- Job: keep a rubber track band from walking sideways off its wheels. Fifteen sit inside each band, on a robot with two bands.
- Band: 76 mm wide, and nothing may stand out past its edges. Each guide lies in a groove across the band's inner face, 22.4 wide and 3.24 deep, and must not stand proud of that face.
- Fixing points: two M5 clinch standoffs, which need 7.1 mm holes, 23 mm either side of the band's middle.
- Wheels: 66 mm wide over the tyres, centred on the band.
- Where a stair edge presses the band in, fixed brackets lie 58 mm inward of its inner face.
- Load: 230 N sideways from a tyre's flank, up to 19 mm inward of the band.
- Environment: mud, grit, water and stair edges.
- Quantity: 1,800 a year.

The wheel needs a wall on each side and the band a flat seat, so the guide is a U. Cut from 3.04 mm mild steel sheet by laser and bent twice, it needs no special tooling, and paint protects it.

It is 22 mm wide for the 22.4 groove, and its back lies 0.2 below the band's inner face, so tyres roll over it. Over its legs it is 76 mm, flush with the band. Inside it measures 69.9 mm, which leaves about 2 mm on each side of a 66 mm wheel.

The legs are 52 mm long and pass the brackets by 6. At the bend, 230 N × 19 mm on a section modulus of 22 × 3.04² / 6 = 34 mm³ gives 129 MPa, against a yield of 235. The back is weaker across a standoff hole: 230 N × 20.7 mm, the lever to the middle of its thickness, on (22 − 7.1) × 3.04² / 6 = 23 mm³ gives up to 207 MPa, which is still under the yield, but only by 12%. The leg ends are fully rounded, and each leg has a slot of 32 by 8.

The model, in OpenSCAD:

```openscad
// Track guide. X runs across the band from its middle, and Z points outward through the band.
//
// Z = 0 is the inside of the guide's back, 0.2 outward of the band's inner face; the legs point to -Z.

$fn = 96;
eps = 0.01;

SIDES = [1, -1];
SHEET_3 = 3.04;

TRACK_W = 76;
GUIDE_W = 22;
GUIDE_H = 52;
GUIDE_SCREW_X = 23;
GUIDE_NUT_D = 7.1;
BEND_R = 3.2;
SLOT_L = 32;
SLOT_W = 8;
SLOT_Z = -29;

half = TRACK_W / 2;
inside = half - SHEET_3;

// An upright slot, centred, by its overall size.
module slot(length, width) {
    hull()
        for (s = SIDES)
            translate([0, s * (length - width) / 2])
                circle(d = width);
}

// A block from `bottom` to `top` with its two upper corners rounded.
module arch(half_width, bottom, top, r) {
    hull() {
        for (s = SIDES)
            translate([s * (half_width - r), top - r])
                circle(r);
        translate([-half_width, bottom])
            square([2 * half_width, 1]);
    }
}

// The bent sheet, seen along the band.
module bent_sheet() {
    difference() {
        arch(half, -GUIDE_H - 1, SHEET_3, BEND_R + SHEET_3);
        arch(inside, -GUIDE_H - 2, 0, BEND_R);
    }
}

// The rounded, slotted legs, seen from the side.
module leg_outline() {
    difference() {
        slot(2 * GUIDE_H, GUIDE_W);
        translate([0, SLOT_Z])
            slot(SLOT_L, SLOT_W);
    }
}

difference() {
    intersection() {
        rotate([90, 0, 0])
            linear_extrude(GUIDE_W + 2, center = true)
                bent_sheet();
        rotate([90, 0, 90])
            linear_extrude(TRACK_W + 2, center = true)
                leg_outline();
    }
    for (s = SIDES)
        translate([s * GUIDE_SCREW_X, 0, -eps])
            cylinder(d = GUIDE_NUT_D, h = SHEET_3 + 2 * eps);
}
```
